Each foot of a conveyor table telescopes in its leg and is locked by one M12 bolt from outside. I need the piece inside the foot's stem that this bolt pulls on.

The stem is a square tube, 60 mm outside with a 4 mm wall, so 52 mm inside with 4 mm corner radii. It is open at the top and shut at the bottom. The bolt comes through one wall, 31 mm below the mouth, and reaches 14 mm past that wall's inner face. Once the stem is in the leg, nobody can get at the inside.

The loaded table weighs 7.9 kN. On a bad floor one foot may carry half, held by friction of 0.15, so the bolt pulls with 26 kN. Indoors, dusty. 240 a year.

Since nobody can hold a nut in there, the piece has to be a fixed thread. I saw it from 40 × 12 mm flat bar in S235, drill and tap it M12 right through, and weld it into the stem.

- **Width 40 mm:** the flat between the tube's inner corner radii is 44 mm, so the bar lies fully on the wall.
- **Thickness 12 mm:** the bolt's 14 mm fills the whole thread. At the bolt's outside diameter the tapped thread fills about 7/8 of that length, so the pull shears it with 26,000 / (0.875 × π × 12 × 12) = 66 N/mm², well within S235.
- **Length 60 mm:** the top edge lies flush with the tube's mouth, where a torch can reach it. The hole is then 31 mm from one end and 29 from the other, so the pull presses both ends about evenly against the wall.

The model, in CadQuery:

```python
"""Stem bar."""

import cadquery as cq

FOOT_T = 10
STEM_L = 155
CLAMP_Z = 134
NUT_BAR = (40, 12, 60)


bar = (
    cq.Workplane("XY", origin=(0, 0, -NUT_BAR[2]))
    .box(*NUT_BAR, centered=(True, False, False))
    .faces("<Y")
    .workplane(origin=(0, 0, CLAMP_Z - FOOT_T - STEM_L))
    .hole(12)
)

result = bar
```
